A small quadcopter lands on this part. It rests on four posts, 6.8 mm across with M2 threads, at (±34.5, 0) and (0, ±31.3) mm from the craft's centre. Propellers 63.5 mm across turn at (±41, ±41); their screw heads stand 3 mm beyond the post tops and must clear flat ground by at least 2 mm. M2 screw heads 2 mm high may stand outside the part. Landings bring 25 N, on a flat pad or on a stone near the middle. It wears and is replaced often, so it should be light and cheap; new craft alone take 500 a year.

A cross links the four posts through the middle and stays out of the propeller discs. At 3.5 mm thick, with the 2 mm screw heads outside, it holds the propeller screws 2.5 mm off the ground. On a flat pad the heads touch and the posts take the load.

A stone near the middle is what bends it. The arms are 4 mm wide and flow together in 18 mm arches round a diamond window. The strips beside the window are 1.9 mm wide and the weakest place: half the load at a mean 23 mm, shared by two strips, is 12.5 x 23 / 2 = 144 N mm, and on 3.9 mm³ that gives 37 MPa, against some 45 MPa for PETG. A stone under a single strip or arm remains to be tested.

It is printed solid with its outer face on the bed, so the arms bend along the layers. A wear part needs no mould at this volume.

CAD program (build123d, mm):

```python
"""Skid."""

from build123d import *

PRINT_CLEAR = 2.3
POST_X, POST_Y = 34.5, 31.3
SKID_T, SKID_ARM_W, SKID_ARCH_R, SKID_EYE_D, SKID_EYE_BLEND, SKID_WINDOW, SKID_WINDOW_R = 3.5, 4, 18, 6.6, 3, 16.7, 3


def pair(x, y):
    return [(x, y), (-x, y)]


POSTS = [*pair(POST_X, 0), (0, POST_Y), (0, -POST_Y)]

with BuildPart() as skid:
    with BuildSketch() as plan:
        Rectangle(2 * POST_X, SKID_ARM_W)
        Rectangle(SKID_ARM_W, 2 * POST_Y)
        fillet(plan.vertices().sort_by_distance((0, 0, 0))[:4], SKID_ARCH_R)
        with Locations(*POSTS):
            Circle(SKID_EYE_D / 2)
        fillet([v for v in plan.vertices() if abs(min(abs(v.X), abs(v.Y)) - SKID_ARM_W / 2) < 0.01 and max(abs(v.X), abs(v.Y)) > POST_Y - SKID_EYE_D], SKID_EYE_BLEND)
        RectangleRounded(SKID_WINDOW, SKID_WINDOW, SKID_WINDOW_R, rotation=45, mode=Mode.SUBTRACT)
    extrude(amount=SKID_T)
    with Locations(*POSTS):
        Hole(PRINT_CLEAR / 2)

result = skid.part
```
